- Closes the wiring box of a pump and keeps its speed knob in place.
- Datum: the centre of the box's rim; x right, y back, z up, in mm.
- Rim: 108 x 88, with a sponge gasket 3.2 thick on it.
- M5 post at the centre, its top at z 0.
- Conduit hub in the right wall: 25 across, 12 long, axis y -18, z -6.7.
- Knob: axis (-9.5, 23), disc 29 across with its top at z 2.7, grip up to z 12.7. It must turn freely but not pull off. At its three speeds the grip points right, front right (at 45°) and front.
- Foam ring round the knob's stem: 33 outside, 3 thick, on a surface at z -2.8. Squeeze it by about 30%.
- Guides in the box: facing surfaces at x 41, y ±39.9, below the rim.
- Leads rise to z 8.
- Live parts inside, so it must resist flame and need a tool to open. Up to about 95 °C.
- 100,000 a year.

A plastic lid needs no earth wire, so I mould it in flame-retardant nylon with 30% glass. It is 12 mm high, with a 3 mm top and 2.6 mm sides, and clears the leads.

One screw at the centre closes it. A tube under the screw bears on the post, so the post, not the fitter's hand, sets the squeeze: the sponge goes from 3.2 to 2.2 mm. The gasket's rebate arches over the conduit hub. Two ribs fit between the box's guides and stop the lid from turning.

The knob sits in a well. Its opening is 27 mm across at the bottom, smaller than the 29 mm disc, so the disc is trapped below with 0.9 mm to spare. The well's foot presses the foam ring from 3 to 2.1 mm and keeps splashes out of the switch. Three ticks mark the speeds. A scoop is cut into the front.

CAD program (CadQuery, mm):

```python
"""Lid. x and y are the brief's, but z = 0 is the lid's lower edge, 0.8 above the box's rim.

The heights in CONDUIT_Z and SWITCH_AT count from the box's underside, 20 below its rim.
"""

import math
import cadquery as cq

DRAFT = math.tan(math.radians(1))
BOX_L = 108
BOX_W = 88
BOX_H = 20
WALL = 2.2
LID_H, LID_GAP, SCOOP_X, SCOOP_R, SCOOP_DEPTH, SCOOP_Z, LID_SINK = 12, 0.8, 14, 35, 9, 3, 1.7
LID_WALL = 2.6
LID_TOP = 3
LID_LIP = 0.9
SPONGE_GAP = 2.2
GUIDE_X, GUIDE_Y = 41, BOX_W / 2 - 4.2  # where ribs of box and lid meet
CONDUIT_Y, CONDUIT_Z, CONDUIT_HUB = -18, 13.3, 25
CONDUIT_L = 12
BASE_T = 3
SWITCH_AT, SWITCH_TURN, SWITCH_STEP = (-9.5, 23, WALL + BASE_T), -45, 45
SWITCH_H = 10
SWITCH_ROOF = 2
KNOB_D = 29
KNOB_WELL = 9.2
WELL_GAP = 2.1


def turned(*corners):
    """An outline of (radius, height) revolved about the z axis."""
    return cq.Workplane("XZ").polyline(corners).close().revolve(360, (0, 0, 0), (0, 1, 0))


def peg(d, root, tip):
    """A drafted boss or core pin along z, d across at its tip."""
    return turned((0, root), (d / 2 + abs(tip - root) * DRAFT, root), (d / 2, tip), (0, tip))


def over_hub(rise):
    """All that lies under the box's rim and hub, raised by so much; z = 0 is the rim."""
    hub = (
        cq.Workplane("YZ", origin=(BOX_L / 2 - CONDUIT_L, CONDUIT_Y, CONDUIT_Z - BOX_H))
        .circle(CONDUIT_HUB / 2 + rise)
        .extrude(2 * CONDUIT_L)
    )
    below = cq.Workplane("XY").box(2 * BOX_L, 2 * BOX_W, 60).translate((0, 0, rise - 30))
    return hub.union(below)


def lid_form(inset):
    """The lid, solid, with the scoop in its front."""
    outline = (
        cq.Sketch()
        .rect(BOX_L + 0.8 - 2 * inset, BOX_W + 0.8 - 2 * inset)
        .vertices()
        .fillet(4 - inset)
    )
    form = (
        cq.Workplane("XY")
        .placeSketch(outline)
        .extrude(LID_H - inset, taper=3)
        .faces(">Z")
        .edges()
        .fillet(max(2 - inset, 0.6))
    )
    scoop = (
        turned((0, -inset), (SCOOP_R + inset - 0.5, -inset), (SCOOP_R + inset + 0.2, LID_H), (0, LID_H))
        .faces("<Z")
        .edges()
        .fillet(1 + inset)
        .translate((SCOOP_X, SCOOP_DEPTH - SCOOP_R - BOX_W / 2, SCOOP_Z))
    )
    return form.cut(scoop)


lid = lid_form(0)
lid = lid.cut(over_hub(SPONGE_GAP).translate((0, 0, -LID_GAP)).intersect(lid_form(LID_LIP)))  # rebate for the gasket
lid = lid.cut(lid_form(LID_WALL).translate((0, 0, LID_WALL - LID_TOP)))
lid = lid.cut(over_hub(LID_GAP).translate((0, 0, -LID_GAP)))

seat = LID_H - LID_SINK
lid = lid.union(
    turned((0, -LID_GAP), (4.8, -LID_GAP), (5, seat - 2), (6.8, seat - 2), (7, LID_H - 1), (0, LID_H - 1))
)  # bears on the box's post
lid = lid.cut(turned((0, -LID_GAP), (2.75, -LID_GAP), (2.9, seat), (5.1, seat), (5.3, LID_H), (0, LID_H)))

# the well keeps the knob on, and seals on the switch cover
well_at = (SWITCH_AT[0], SWITCH_AT[1], 0)
foot = SWITCH_AT[2] + SWITCH_H + SWITCH_ROOF + WELL_GAP - BOX_H - LID_GAP
lid = lid.union(peg(KNOB_D + 4, LID_H - 1, foot).translate(well_at))
lid = lid.cut(peg(KNOB_D + 1, foot, LID_H - KNOB_WELL).translate(well_at))
lid = lid.cut(peg(KNOB_D - 2, LID_H, LID_H - KNOB_WELL - 1).translate(well_at))
ticks = (
    cq.Workplane("XY", origin=(SWITCH_AT[0], SWITCH_AT[1], LID_H))
    .polarArray(KNOB_D / 2 + 3.5, SWITCH_TURN - SWITCH_STEP, SWITCH_STEP, 3, fill=False)
    .rect(3, 1)
    .extrude(0.4, both=True)
)
lid = lid.cut(ticks)  # a tick for each speed

# ribs that locate it between the box's guides
rib_h = LID_H - LID_TOP + 4
spread = 2 * rib_h * math.tan(math.radians(0.6))
rib = (
    cq.Workplane("XY", origin=(GUIDE_X, GUIDE_Y - 2.1, -3.8))
    .rect(1.4, 4)
    .workplane(offset=rib_h)
    .rect(1.4 + spread, 4 + spread)
    .loft(ruled=True)
)
lid = lid.union(rib).union(rib.mirror("XZ"))

result = lid
```
